Design the flexible seal between gas and handle in a small hand valve. It is the only barrier to the outside, and it has to open the valve by itself.

Heights are from the ledge it rests on.
- The ledge lies in a round pocket of 19 and leaves 16.5 free in the middle. A bonnet clamps the rim from above and backs the rest with a hollow face.
- A sliding button, 9.9 across with a face crowned by 0.2, presses on the middle. Its lowest point is 0.475 up when the valve is open, and it travels 0.375 down.
- Below is a plastic seat with a bore of 4 and a top 5.5 across, 0.09 above the ledge.

It sees toxic gas at up to 10 bar and, in purging, nearly full vacuum. No lubricant, no particles. A cabinet has 18 of these valves, so 3,600 a year.

A foil that bends by 0.375 mm thousands of times without a slip joint has to be thin and hard. I take 301 spring strip, 0.1 mm thick, cut to a disc and crowned in a press, which suits 3,600 a year.

The disc is 18.8 mm across, 0.1 mm free all round in its pocket. The flat rim outside the 16.5 mm opening is 1.15 mm wide, and there it is clamped as a metal seal.

The dome rises 0.425 mm. With the foil's 0.1 mm its top would stand at 0.525, which is 0.05 above the open button. So it always presses lightly on the button and follows it up, with no other spring in the gas. I expect it to lift off the seat against vacuum as well, and about 650 MPa when shut on 10 bar, against a yield of 965. Both are estimates and need a cycle test.

CAD program (build123d, mm):

```python
"""Small valve diaphragm. z = 0 is the axis of the valve's gas flow; the ledge lies at z = 14."""

from collections import namedtuple
from build123d import *

SLIP = 0.1
Seal = namedtuple("Seal", "tube bore bead thread pitch nose mouth neck flats nut retainer gasket_bore")
QUARTER = Seal(tube=6.35, bore=4.6, bead=7.85, thread=14.29, pitch=1.411, nose=12.2,
               mouth=12.7, neck=8.9, flats=19.05, nut=20.6, retainer=12.7, gasket_bore=5.6)
Valve = namedtuple("Valve", [
    "seal", "half",  # the ends, and from the middle to their beads
    "long", "wide", "base", "top", "holes",  # the block, and where its two threads lie from the middle
    "neck", "pitch",  # the thread for the bonnet nut
    "cavity", "chamber", "ledge",  # the diaphragm's outside, its free width and the height of its rim
    "foil", "preload", "crown",  # its thickness, how much higher its dome is formed than it sits open, its button's crown
    "port", "seat", "outlet",  # the seat's bore and outside, and the drilling beside it
    "bedding",  # how far the shut foil sinks into the seat: 20 to 30 MPa on PCTFE that yields at 40
    "stem", "lead", "turns", "set_screw",  # the stem's thread, its turns from open to shut, and the handle's screw
    "flats", "bonnet", "handle_d", "height"])
SMALL_VALVE = Valve(QUARTER, half=28.5, long=25.4, wide=25.4, base=11, top=9, holes=8, neck=22, pitch=1,
                    cavity=19, chamber=16.5, ledge=14, foil=0.1, preload=0.05, crown=0.2, port=4, seat=7, outlet=3.5,
                    bedding=0.06, stem=8, lead=0.5, turns=0.75, set_screw=4, flats=25, bonnet=34, handle_d=36, height=53)


def stroke(v):
    return v.lead * v.turns


def rim_z(v):
    """The top of the diaphragm's rim."""
    return v.ledge + v.foil


def domed(v, z, r, back, room=0):
    """A disc with its back at that height, whose face at z has the diaphragm's crown."""
    crown = (0, z + stroke(v) + v.preload + room)
    with BuildPart() as disc:
        with BuildSketch(Plane.XZ):
            with BuildLine():
                TangentArc(crown, (v.chamber / 2, z), tangent=(1, 0))
                Polyline((v.chamber / 2, z), (r, z), (r, back), (0, back), crown)
            make_face()
        revolve(axis=Axis.Z)
    return disc.part


v = SMALL_VALVE

with BuildPart() as diaphragm:
    add(domed(v, rim_z(v), v.cavity / 2 - SLIP, 0))
    add(domed(v, v.ledge, v.cavity, -1), mode=Mode.SUBTRACT)

result = diaphragm.part
```
